This part is the floor of a welded steel carriage that carries a robot arm, and it supports a small connection box. Behind the floor the carriage is open below. Take the axis of the arm's upright waist motor as datum, with x to the rear. The carriage's side plates start at x = -46 and have their inner faces at 120 mm left and right. The front plate's inner face is at x = -86, and its bent sides, with their inner faces at 129 mm, reach back to the side plates. The box covers x = 89 to 149, 48 mm to each side, and has M6 threads in its base at x = 119, 34 mm each side. For service the motor must drop out downward: it is 100 mm square, with a socket that reaches to x = 65. People will tug at the box's leads with up to 200 N. Sixty carriages a year are built, for dusty workshops.

The floor has to tie three plates together, hold a box and still let a motor through. A flat 6 mm plate of S355, laser-cut and welded in, does all three without a bend.

- **Outline:** 245 × 240 mm fills the space between the side plates and butts against the front plate. Ahead of the side plates a slot 9 mm wide and 40 mm long stays open on each side. The floor ends at x = 159, 10 mm behind the box.
- **Opening:** 132 × 124 mm, from x = -60 to 72. The motor passes with 10 mm at its front, 7 mm at the socket and 12 mm at each side. The corners have a 12 mm radius, so no sharp notch starts a crack. The opening has no cover, so dust can come up through it, as it can behind the floor.
- **What remains:** 58 mm of plate on each side of the opening still joins front to rear.
- **Box:** two 6.6 mm holes take M6 screws from below, so the box needs no flange.

The plate is painted with the finished carriage.

The model, in build123d:

```python
"""Carriage floor. x runs to the rear from the vehicle's front axle, so the waist motor's axis lies at x = -64; z runs up from the ground."""

import math
from functools import cache
from build123d import *

ARM_X = 32
J1_GEARS = (2, 22, 74)
J1_MOTOR_X = -J1_GEARS[0] * (J1_GEARS[1] + J1_GEARS[2]) / 2
CHEEK_Y = 120
CARRIAGE_FRONT = -156
CARRIAGE_FLOOR = 542
ADD = Mode.ADD
CUT = Mode.SUBTRACT
RIGHT = (0, 1, 0)
UP = (0, 0, 1)
DOWN = (0, 0, -1)
AFT = (1, 0, 0)


def grid(us, vs):
    return [(u, v) for u in us for v in vs]


def facing(at, way, x=None):
    """The plane through a point that looks along way."""
    return Plane(at, x_dir=x or (RIGHT if abs(Vector(way).normalized().X) > 0.9 else tuple(Vector(AFT) - Vector(way).normalized() * Vector(way).normalized().X)), z_dir=way)


def shape(points):
    """A sketch from its corners (u, v) or (u, v, radius)."""
    edges, ends = [], []
    for before, here, after in zip([points[-1], *points], points, [*points[1:], points[0]]):
        p = Vector(*here[:2])
        if len(here) > 2 and here[2]:
            a, b = (Vector(*before[:2]) - p).normalized(), (Vector(*after[:2]) - p).normalized()
            half = math.radians(a.get_angle(b)) / 2
            ends.append((p + a * (here[2] / math.tan(half)), p + (a + b).normalized() * (here[2] / math.sin(half) - here[2]), p + b * (here[2] / math.tan(half))))
        else:
            ends.append((p,))
    for here, after in zip(ends, [*ends[1:], ends[0]]):
        if len(here) == 3:
            edges.append(Edge.make_three_point_arc(*here))
        if (after[0] - here[-1]).length > 1e-6:
            edges.append(Edge.make_line(here[-1], after[0]))
    return Face(Wire(edges))


def rect(u0, u1, v0, v1, r=0):
    return shape([(u0, v0, r), (u1, v0, r), (u1, v1, r), (u0, v1, r)])


def raise_on(plane, sketches, a, b, mode=ADD):
    """Extrudes sketches between two heights over a plane."""
    sketches = sketches if isinstance(sketches, list) else [sketches]
    add([Solid.extrude(plane.offset(a) * s, plane.z_dir * (b - a)) for s in sketches], mode=mode, clean=mode == ADD)


def plan(sketches, z0, z1, mode=ADD):
    """Extrudes sketches in (x, y) from z0 to z1."""
    raise_on(Plane.XY, sketches, z0, z1, mode)


def at_z(z, points):
    return [(*p[:2], z, *p[2:]) for p in points]


PITCH = {2.5: 0.45, 3: 0.5, 4: 0.7, 5: 0.8, 6: 1, 8: 1.25, 10: 1.5, 12: 1.75, 16: 2}
CLEARANCE = {2.5: 2.9, 3: 3.4, 4: 4.5, 5: 5.5, 6: 6.6, 8: 9, 10: 11, 12: 13.5, 16: 17.5}
COUNTERBORE = {3: 6.5, 4: 8.5, 5: 9.5, 6: 11, 8: 14.5, 10: 17.5, 12: 19.5, 16: 26}
BUTTON = "ISO7380"


class Screws:
    """A pattern of like screws. Their heads bear at the points and face along way; grip is what they clamp."""

    def __init__(self, kind, d, length, grip, way, points):
        self.kind, self.d, self.length, self.grip = kind, d, length, grip
        self.seats = [facing(p, way) for p in points]

    def moved(self, *frames):
        other = Screws(self.kind, self.d, self.length, self.grip, UP, [])
        other.seats = [Plane(frame * seat.location) for frame in frames for seat in self.seats]
        return other

    def seen_from(self, frame):
        return self.moved(frame.inverse())

    def thread_depth(self):
        return math.ceil(self.length - self.grip + 1.25 * PITCH[self.d])

    def threads(self):
        return [{"male": False, "d": self.d, "pitch": PITCH[self.d], "from": tuple(s.offset(-self.grip).origin), "to": tuple(s.offset(-self.grip - self.thread_depth()).origin)} for s in self.seats]


def holes(seats, *steps):
    """Drills each seat; a step is (diameter, from, to), measured down from the seat."""
    for d, a, b in steps:
        add([Solid.make_cylinder(d / 2, b - a, s.offset(-b)) for s in seats], mode=CUT, clean=False)


def clear(*patterns, sunk=0):
    """Clearance holes, counterbored if sunk."""
    for p in patterns:
        holes(p.seats, (CLEARANCE[p.d], -0.5, p.grip + 0.5), *[(COUNTERBORE[p.d], -sunk, 0)] * bool(sunk))


SERVICE_BOX = (25, 85, 48, 56)  # its ends, half width and height
SERVICE_SCREWS = Screws(BUTTON, 6, 16, 6, DOWN, at_z(CARRIAGE_FLOOR, grid([sum(SERVICE_BOX[:2]) / 2], (-34, 34))))
J1_HATCH = (ARM_X + J1_MOTOR_X - 60, ARM_X + J1_MOTOR_X + 72, 62)  # the opening's ends and half width; with the carriage raised, the waist motor (J1) comes out downward through it


@cache
def make_carriage_floor():
    with BuildPart() as part:
        plan(rect(CARRIAGE_FRONT + 6, 95, -CHEEK_Y, CHEEK_Y, 5), CARRIAGE_FLOOR, CARRIAGE_FLOOR + 6)
        plan(rect(*J1_HATCH[:2], -J1_HATCH[2], J1_HATCH[2], 12), CARRIAGE_FLOOR, CARRIAGE_FLOOR + 6, CUT)
        clear(SERVICE_SCREWS)
    return part.part


result = make_carriage_floor()
```
